Two small servo motors sit side by side behind a robot's elbow, each driving a pulley on a common shaft line by its own toothed belt. Design what carries them.

Positions are (y, z) in mm from the shaft line, seen along it.

- Three posts with M6 threads, all ends in one plane: (24, 82), (−14, −42), (50, −14).
- Motor centres at nominal belt length: (−22.3, 61.4) and (46.3, 36.2).
- Each motor: 1.8 kg, 60 mm square, 46 mm pilot 6 mm high, four M5 screws on a 68 mm circle, square to y and z. The screws end in a loose 60 mm square nut plate on the far side.
- Each belt is tightened by itself, by moving its motor 2.5 mm either way along the line to the shaft.
- Belt pull from the motor's torque: 116 N at the peak.
- Dry, under a cover. 1,000 a year.

Everything lies in one plane, so a flat plate does the job and needs no bend. I laser-cut it from 5 mm S235, then tumble and zinc plate it.

The tightening movement is built into the holes. Each motor gets one slotted pilot opening, 46.6 mm wide, and four slots 5.5 mm wide, all 5 mm longer than wide. They run at 110° for one motor and 38° for the other, along the line to the shaft. The pilot has 0.3 mm at each side, so the motor slides straight while its belt is pulled tight. A separate tensioner would add a bearing and a bracket per belt.

The outline runs in straight lines round the outer screws and posts, which leaves out idle corners. The thinnest web is 3 mm, between a screw slot and the pilot opening of the second motor. The clamped motor flange and nut plate stiffen it there.

CAD program (CadQuery, mm):

```python
"""Motor plate. The two motors shift in its slots to tighten their belts. The origin is on the shaft line; x and y here are the brief's y and z."""

import math
import cadquery as cq


def polar(radius, angle, about=(0, 0)):
    return about[0] + radius * math.cos(math.radians(angle)), about[1] + radius * math.sin(math.radians(angle))


def bolt_circle(diameter, count, first=0, about=(0, 0)):
    return [polar(diameter / 2, first + 360 * k / count, about) for k in range(count)]


def normals(circles):
    """The way that each straight of an outline looks, in degrees."""
    return [math.degrees(math.atan2(b[1] - a[1], b[0] - a[0]) - math.acos((a[2] - b[2]) / math.dist(a[:2], b[:2]))) for a, b in zip(circles, circles[1:] + circles[:1])]


CLEAR = {3: 3.4, 4: 4.5, 5: 5.5, 6: 6.6, 8: 9, 10: 11, 16: 18}
BELT_MOTOR = {"circle": 68, "screw": 5, "pilot": 46}


def motor_screws(motor, spot=(0, 0)):
    return bolt_circle(motor["circle"], 4, 45, spot)


BELT = {"module": 3 / math.pi, "pinion": 18, "wheel": 72}
BELT_PITCH, BELT_TEETH, BELT_WAYS = 3, (92, 88), (110, 38)  # HTD 3M; the teeth of each motor's belt, and its way from the shaft in degrees
MOTOR_PLATE_T = 5
BELT_SLOT = 2.5  # each motor shifts so far either way
POSTS = [(24, 82), (-14, -42), (50, -14)]


def belt_span(teeth):
    small, large, span = BELT["module"] * BELT["pinion"] / 2, BELT["module"] * BELT["wheel"] / 2, 60
    for _ in range(20):
        lean = math.asin((large - small) / span)
        span = (teeth * BELT_PITCH - math.pi * (small + large) - 2 * lean * (large - small)) / (2 * math.cos(lean))
    return span


BELT_MOTORS = [polar(belt_span(teeth), way) for teeth, way in zip(BELT_TEETH, BELT_WAYS)]


def tangents(circles):
    """For each circle of an outline: where its arc begins, its middle, and where it ends."""
    ways, arcs = normals(circles), []
    for c, start, end in zip(circles, ways[-1:] + ways, ways):
        sweep = (end - start) % 360
        arcs.append([polar(c[2], start + sweep * part, c) for part in (0, 0.5, 1)])
    return arcs


def outline(circles):
    arcs = tangents(circles)
    profile = cq.Workplane("XY").moveTo(*arcs[0][0]).threePointArc(*arcs[0][1:])
    for start, middle, end in arcs[1:]:
        profile = profile.lineTo(*start).threePointArc(middle, end)
    return profile.close()


upper, lower = (motor_screws(BELT_MOTOR, spot) for spot in BELT_MOTORS)
plate = outline([(*spot, 8 if spot in POSTS else 9.5) for spot in (POSTS[0], *upper[:3], *POSTS[1:], lower[3], lower[0])])
plate = plate.pushPoints(POSTS).circle(CLEAR[6] / 2)
for spot, screws, way in zip(BELT_MOTORS, (upper, lower), BELT_WAYS):
    pilot, screw = BELT_MOTOR["pilot"] + 0.6, CLEAR[BELT_MOTOR["screw"]]
    plate = plate.pushPoints([spot]).slot2D(2 * BELT_SLOT + pilot, pilot, way)
    plate = plate.pushPoints(screws).slot2D(2 * BELT_SLOT + screw, screw, way)

result = plate.extrude(MOTOR_PLATE_T)
```
